At the top of a floor grinder's chassis, a cross member must tie the two steel side plates together and carry the folding handle. Their inner faces are 370 mm apart, and it will be welded between them.

Lengthwise positions are from the handle's hinge axis, sideways ones from the middle. Two hinge lugs, 15 mm thick, are welded on top with their inner faces 121.5 mm out. Their feet run from 52 mm ahead of the axis to 52 mm behind. The cabinet's roof lies just below on 1.6 mm shims and is tied up by two M6 screws, 60 mm out and 25 mm behind the axis. A water tank begins 63 mm ahead of the axis.

Worst load: 400 N at the grips, 650 mm above this member, all held by the index pin in the right lug. Outdoor sites, wet. 200 a year.

The handle's pull reaches this member as a twist: 400 N × 0.65 m = 260 N m, nearly all of it through the short stretch between the right lug and its side plate. A flat plate 115 mm wide and 10 mm thick then sees 260,000 / (115 × 10² / 3) = 68 MPa of shear. S235 yields in shear at about 135 MPa. At 6 mm the stress would be 188 MPa, so thin plate is out.

The plate is laser cut, 370 × 115 mm, with no folds, and is powder coated with the welded frame. It starts 58 mm ahead of the hinge axis, clear of the tank, and ends 57 mm behind. That leaves at least 5 mm beyond the lugs' feet for the weld. Two 7 mm holes take the M6 screws with some play, since the cabinet is fitted after welding.

The model, in CadQuery:

```python
"""Bridge. y runs to the rear, with the handle's hinge axis at y = 665; x = 0 is the middle, and z = 0 the underside."""

import cadquery as cq


def grid(xs, ys):
    return [(x, y) for y in ys for x in xs]


def pair(half, middle=0):
    return (middle - half, middle + half)


INNER = 185
CABINET_TIES = grid(pair(60), (690,))
BRIDGE_T = 10
BRIDGE_Y = (607, 722)

result = (
    cq.Workplane("XY")
    .center(0, sum(BRIDGE_Y) / 2)
    .rect(2 * INNER, BRIDGE_Y[1] - BRIDGE_Y[0])
    .extrude(BRIDGE_T)
    .cut(cq.Workplane("XY").pushPoints(CABINET_TIES).circle(7 / 2).extrude(BRIDGE_T))
)
```
